A round tool cartridge drops into a steered sleeve and must be held down by hand, then with a spanner. Heights are from the sleeve's upper end.

- Sleeve: outside thread M45 x 1. A 55 mm lock ring on the same thread has its top at -3.5.
- Cartridge: 39.96 mm in diameter. Two opposite lugs, 5.94 and 6.94 mm wide, reach out to radius 21.5 and end at +1.5.
- A 45 mm collar on the cartridge starts at +3.8. The ring lives between lugs and collar and stays with the cartridge when that is lifted out.
- Pull on the cartridge: 250 N upward, pulsing over 100 times a second.
- An air cylinder's port lies beside the ring: stay within radius 30.
- Users change cartridges often, with oily fingers.
- 400 a year.

The ring screws onto the sleeve and pushes both lugs down with an inner lip. The lip's bore is 40.4 mm, so it slides over the cartridge but overlaps the lugs. After its 0.3 mm chamfer about 1 mm of contact is left on each: 250 N / 12.9 mm² is 19 MPa, easy for 6061. The lip is 2 mm thick, which leaves 0.3 mm below the collar.

The M45 x 1 thread is 3.5 mm long and fills the height down to the lock ring, which jams against it. A 45.4 mm relief between thread and lip gives the threading tool room to run out.

Outside, a 55 mm knurled band 5.5 mm high gives oily fingers a grip. Eight 2 mm holes round it take a pin spanner, so one is always within reach.

Everything but these holes is turned from tube.

The part in FreeCAD (millimetres):

```python
"""Press ring. z = 0 is its lower end, which lies 3.5 below the sleeve's upper end when the ring is tight; z points up."""

import FreeCAD as App
import Part
from FreeCAD import Vector
from math import cos, radians, sin


def polar(r, angle, z):
    return Vector(r * cos(radians(angle)), r * sin(radians(angle)), z)


def inward(d, angle, z):
    """Start and way of a radial hole in a round piece."""
    return polar(d / 2, angle, z), polar(-1, angle, 0)


MAIN_BEARING = (45, 58, 7)
RING_D = 55
JOURNAL_D = MAIN_BEARING[0]

# Points (radius, z), up the outside and down the inside
PRESS_RING = [
    (RING_D / 2 - 0.8, 0),
    (RING_D / 2, 0.8),
    (RING_D / 2, 4.7),
    (RING_D / 2 - 0.8, 5.5),
    (24, 5.5),
    (24, 6.7),
    (23.7, 7),
    (20.5, 7),
    (20.2, 6.7),
    (20.2, 5.3),
    (20.5, 5),
    (22.7, 5),
    (22.7, 3.5),
    (JOURNAL_D / 2, 3.5),
    (JOURNAL_D / 2, 0.2),
    (JOURNAL_D / 2 + 0.2, 0),
]  # captive between lugs and collar


def spanner_holes(first, z, count=4):
    return [(*inward(RING_D, first + a, z), 2, 2) for a in range(0, 360, 360 // count)]


PRESS_RING_HOLES = spanner_holes(-76, 2.7, 8)


def turn(piece):
    """Revolves a turned piece about z."""
    points = [Vector(r, 0, z) for r, z in piece]
    face = Part.Face(Part.makePolygon(points + points[:1]))
    return face.revolve(Vector(0, 0, 0), Vector(0, 0, 1), 360)


def drill(part, *holes):
    """Cuts holes with their drill points."""
    for at, way, d, depth in holes:
        # starts 1 mm outside the ring
        wall = Part.makeCylinder(d / 2, depth + 1, at - way, way)
        point = Part.makeCone(d / 2, 0, 0.3 * d, at + way * depth, way)
        part = part.cut(wall.fuse(point))
    return part


result = drill(turn(PRESS_RING), *PRESS_RING_HOLES)
Part.show(result)
```
